Please design the side member that joins floor frame and crossheads on a pallet lift carriage. One design serves front and rear; 40 a year.

Datum: middle of the foot, on the outer face.
- Floor beam: 100 mm high from the datum, its face 70 mm inward.
- Two crossheads fit inside, 290 mm over their outer sides. M16 bolts pass sideways, 40 mm inward, at heights 1,915 and 1,985.
- Guide clusters sit outside, middles at 405 and 1,525: M12 at ±117 across, ±80 up. In each, a 125 mm wheel passes through the face, its axis 25 mm under the middle. Two wheel bolts, ±67 across and 67 up, are turned from inside.
- Safety gear at 1,730: M12 on 56 x 90. Its 16 mm square shaft passes 43 mm to one side; its lever swings out sideways, 35 mm inward, between 1,712 and 1,870.

Lifting load 7.7 kN. Dry hall.

Holes in three faces and a fixed inside width of 290 mm suit a plate that is laser cut flat and then folded. I use 5 mm S235: a channel 300 mm wide with 70 mm legs that meet the floor beam, 2,020 mm long. It weighs about 17 kg/m before the cut-outs; a rolled channel of that width weighs more than twice as much.

Each cluster gets a window of 180 x 190 mm. The wheel reaches 87.5 mm under the middle, which leaves 7.5 mm, and a spanner reaches both wheel bolts. Beside the window, at the M12 holes, about 1,080 mm² remains, so the lifting load gives only 7 MPa of plain tension.

The shaft hole is 26 mm, since the square measures 22.6 mm over its corners. I cut it on both sides of the middle, and the 14 mm lever slot in both legs, so the same piece fits front and rear.

The model, in OpenSCAD:

```openscad
// Upright. Its foot is at z = 400, so heights here are 400 more than in the brief; y = 0 is the outer face, and -y is inward.

$fn = 96;
eps = 0.01;

SIDES = [-1, 1];
CLEAR_12 = 13.5;
CLEAR_16 = 17.5;
CAR_RAIL = [75, 62, 10, 7];
CAR_Y = 130;
GOVERNOR_AT = [490, -645];
GOVERNOR_R = 100;
BASE_Z = 400;
BASE_Y = 740;
UPRIGHT_W = 300;
UPRIGHT_D = 70;
UPRIGHT_T = 5;
UPRIGHT_TOP = 2420;
WEB_Y = BASE_Y + UPRIGHT_D;
CROSSHEAD = [140, 60, 5];
CROSSHEAD_BOLT_Y = 770;
CROSSHEAD_BOLTS = 70;
CROSSHEAD_Z = UPRIGHT_TOP - CROSSHEAD[0] / 2;
GUIDE_Z = [780, 1900];
GUIDE_PLATE_UP = 25;
GUIDE_BOLTS = [for (s = SIDES, t = SIDES) [s * 117, GUIDE_PLATE_UP + t * 80]];
CATCH_Z = 2130;
CAM_R = 35;
CAM_GAP = 3;
CATCH_BOLTS = [56, 90];
CATCH_X = -(CAR_RAIL[2] / 2 + CAM_GAP + CAM_R);
LEVER = [GOVERNOR_AT[0] - GOVERNOR_R - CATCH_X, 36, 8];
LEVER_Y = GOVERNOR_AT[1] - CAR_Y;
LEVER_RISE = 140;  // from the shaft's middle to the top of the lever's slot; the safety gear is wedged once the lever has turned 30 degrees

slot = -LEVER_Y - WEB_Y;

// The corners of a w x h pattern.
function grid(w, h) = [for (s = SIDES, t = SIDES) [s * w / 2, t * h / 2]];

// A rectangle below y = 0, with its two upper corners rounded.
module arch(w, h, r) {
    hull() {
        for (s = SIDES)
            translate([s * (w / 2 - r), -r]) circle(r);
        translate([-w / 2, -h]) square([w, h - r]);
    }
}

// The section of the folded sheet, with an inside radius of one thickness.
module fold() {
    difference() {
        arch(UPRIGHT_W, UPRIGHT_D, 2 * UPRIGHT_T);
        translate([0, -UPRIGHT_T])
            arch(UPRIGHT_W - 2 * UPRIGHT_T, UPRIGHT_D, UPRIGHT_T);
    }
}

// Cuts an outline, drawn in x and z, through the web.
module cut_web() {
    translate([0, eps, 0])
        rotate([90, 0, 0])
            linear_extrude(UPRIGHT_T + 2 * eps) children();
}

// Holes through the web, at each [x, z] spot.
module drill(d, spots) {
    cut_web()
        for (spot = spots)
            translate(spot) circle(d = d);
}

difference() {
    translate([0, 0, BASE_Z])
        linear_extrude(UPRIGHT_TOP - BASE_Z) fold();

    for (z = GUIDE_Z) {
        cut_web()
            translate([0, z + GUIDE_PLATE_UP])
                offset(r = 10) square([180 - 2 * 10, 190 - 2 * 10], center = true);
        drill(CLEAR_12, [for (p = GUIDE_BOLTS) [p[0], z + p[1]]]);
    }

    drill(CLEAR_12, [for (p = grid(CATCH_BOLTS[0], CATCH_BOLTS[1])) [p[0], CATCH_Z + p[1]]]);
    drill(26, [for (s = SIDES) [s * CATCH_X, CATCH_Z]]);

    for (s = SIDES)
        translate([0, CROSSHEAD_BOLT_Y - WEB_Y, CROSSHEAD_Z + s * CROSSHEAD_BOLTS / 2])
            rotate([0, 90, 0])
                cylinder(d = CLEAR_16, h = UPRIGHT_W + 2 * eps, center = true);

    translate([-UPRIGHT_W, slot - 7, CATCH_Z - LEVER[1] / 2])
        cube([2 * UPRIGHT_W, 14, LEVER_RISE + LEVER[1] / 2]);
}
```
